Your part carries the hand-held outlet of a water purifier and lets it swing 85° each way. Datum: the pivot axis, at the foot of its stub.

The stub is 15.8 mm across, 22 high, and narrows by 0.6° a side. A 4 mm hole crosses it fore and aft at 14.5 mm height. A roof lies below, with a 24 mm hole round the stub. Near the axis it rises to about 7.5 mm above datum; 85 mm to either side it is still only some 3 mm below datum.

The handset sits with its underside 22.5 mm below datum. Its socket is centred 137.5 mm in front of the axis: 25.25 × 5.25 mm above a flared mouth, 19 mm deep, narrowing by 0.8° a side. The socket's front wall has a 2.4 mm hole, 9 mm up, for holding the handset until it is pulled. The handset's hump reaches 5.2 mm behind the socket's middle up to 17 mm above the underside; higher up it leans back over the arm, at 38° to the level, to 40 mm behind the middle.

Someone may lean on the outlet, 181 mm from the axis, with 80 N. 2,000 a year, wiped often.

Over the roof there is little height, so the arm is only about 9.3 mm deep at its thinnest, some 85 mm from the axis. There 80 N on the outlet, 96 mm further out, makes some 7.7 N·m. With a section modulus of about 135 mm³ I estimate 57 MPa in the lower edges. That is more than ABS can take, so the arm is polyamide with 30% glass, injection moulded.

It is a shell with 3 mm walls, open below, with a lengthwise spine and a cross rib at the hub. Everything draws along the pivot's axis. The hub has 3 mm of wall round a tapered 16 mm hole and locks to the stub with a 4 mm spring pin. That pin's hole is drilled from behind, in a jig.

The front end drops to a flat seat with an upright tongue, 25 × 5 × 18 mm. Its last 5 mm taper to 19 × 1.6 mm, so the handset finds it without aiming. A drilled 3.95 mm hole in the tongue takes a bought ball plunger, which snaps into the socket's hole.

CAD program (CadQuery, mm):

```python
"""Arm. The brief's datum, the pivot axis at the stub's foot, lies at (0, PIVOT_Y, HUB_Z); the front is toward -y."""

import math
import cadquery as cq

X, Y, Z = cq.Vector(1, 0, 0), cq.Vector(0, 1, 0), cq.Vector(0, 0, 1)
WALL = 3
PIVOT_Y = 23
HUB_Z = 390.5
ARM_HALF = 17
ARM_BACK = [(45, 415.5), (15, 417), (-50, 403), (-125, 371)]
ARM_BELLY = [(45, 400), (-20, 398.5), (-70, 386), (-97, 370), (-125, 345)]
STUB_D = 16
STUB_DRAFT = 0.6
PIN_IN = 22
HUB_D, ARM_PIN, ARM_PIN_AT = STUB_D + 2 * WALL, (4, 30), cq.Vector(0, 39.5, 405)  # a spring pin from behind locks the arm on the stub
DOCK_Y = -114.5
DOCK_Z = 368
TONGUE = (25, 5, 18)
TONGUE_TIP = (19, 1.6, 5)
DETENT_AT = cq.Vector(0, DOCK_Y - TONGUE[1] / 2, DOCK_Z + 9)
DETENT_D = 4


def slope(degrees):
    return math.tan(math.radians(degrees))


def peg(at, way, d, length, draft):
    """A round peg or hole, which narrows by its draft."""
    return cq.Solid.makeCone(d / 2, d / 2 - length * slope(draft), length, cq.Vector(at), way)


def drilled(at, way, d, depth):
    """A blind hole with its drill's point."""
    point = cq.Solid.makeCone(d / 2, 0, 0.3 * d, at + way * depth, way)
    return cq.Workplane(obj=cq.Solid.makeCylinder(d / 2, depth, at, way)).union(cq.Workplane(obj=point))


def rib(at, way, thick, wide, long):
    """A flat rib or tab with draft; it is thick along the first axis of its plane."""
    narrowed = 2 * long * slope(0.8)
    return (
        cq.Workplane(cq.Plane(at, *way))
        .rect(thick, wide)
        .workplane(offset=long)
        .rect(thick - narrowed, wide - narrowed)
        .loft(ruled=True)
    )


def arm_side(curve, floor):
    """What lies between a curve of (y, z) and a level floor."""
    return (
        cq.Workplane("YZ", origin=(-60, 0, 0))
        .spline(curve)
        .lineTo(curve[-1][0], floor)
        .lineTo(curve[0][0], floor)
        .close()
        .extrude(120)
    )


def arm_body(inset=0):
    r, tip = ARM_HALF - inset, DOCK_Y - 7 + inset
    body = (
        cq.Workplane("XY", origin=(0, 0, 334))
        .moveTo(-r - 1, tip)
        .lineTo(r + 1, tip)
        .lineTo(r + 1, PIVOT_Y)
        .threePointArc((0, PIVOT_Y + r + 1), (-r - 1, PIVOT_Y))
        .close()
        .extrude(96, taper=1)
        .intersect(arm_side([(y, z - 1.07 * inset) for y, z in ARM_BACK], 335))
    )
    body = body.faces(">Z").edges("not <Y").fillet(8 - inset)
    shoulder = DOCK_Y + TONGUE[1] / 2 + 3 + inset
    seat = (
        cq.Workplane("YZ", origin=(-30, 0, 0))
        .polyline([(-130, DOCK_Z - inset), (shoulder, DOCK_Z - inset), (shoulder + 1, 420), (-130, 420)])
        .close()
        .extrude(60)
    )
    return body.cut(seat)  # the handset's seat


def dock_tongue():
    """The tongue on the dock's axis, with draft and a tapered tip."""
    straight = TONGUE[2] - TONGUE_TIP[2]
    narrowed = 2 * straight * slope(0.8)
    return (
        cq.Workplane("XY", origin=(0, DOCK_Y, DOCK_Z))
        .rect(TONGUE[0], TONGUE[1])
        .workplane(offset=straight)
        .rect(TONGUE[0] - narrowed, TONGUE[1] - narrowed)
        .workplane(offset=TONGUE_TIP[2])
        .rect(TONGUE_TIP[0], TONGUE_TIP[1])
        .loft(ruled=True)
    )


def moulded_arm():
    hub_at = (0, PIVOT_Y, HUB_Z)
    room = (  # hollow from below, with a hub, a spine and a cross rib
        arm_body(WALL)
        .cut(cq.Workplane(obj=peg(hub_at, Z, HUB_D, 40, -1)))
        .cut(rib((0, -45, 420), (X, -Z), 3.2, 140, 80))
        .cut(rib((0, PIVOT_Y, 420), (Y, -Z), 2.8, 40, 30))
    )
    return (
        arm_body()
        .cut(room)
        .cut(arm_side(ARM_BELLY, 325))
        .union(cq.Workplane(obj=peg(hub_at, Z, HUB_D, 13, -1)))
        .union(dock_tongue())
        .cut(cq.Workplane(obj=peg(hub_at, Z, STUB_D, PIN_IN + 0.5, STUB_DRAFT)))
    )


ARM_HOLES = [(ARM_PIN_AT + Y * 0.5, -Y, ARM_PIN[0], ARM_PIN[1] + 1), (DETENT_AT, Y, DETENT_D - 0.05, TONGUE[1] + 0.5)]


def make_arm():
    arm = moulded_arm()
    for hole in ARM_HOLES:
        arm = arm.cut(drilled(*hole))
    return arm


result = make_arm()
```
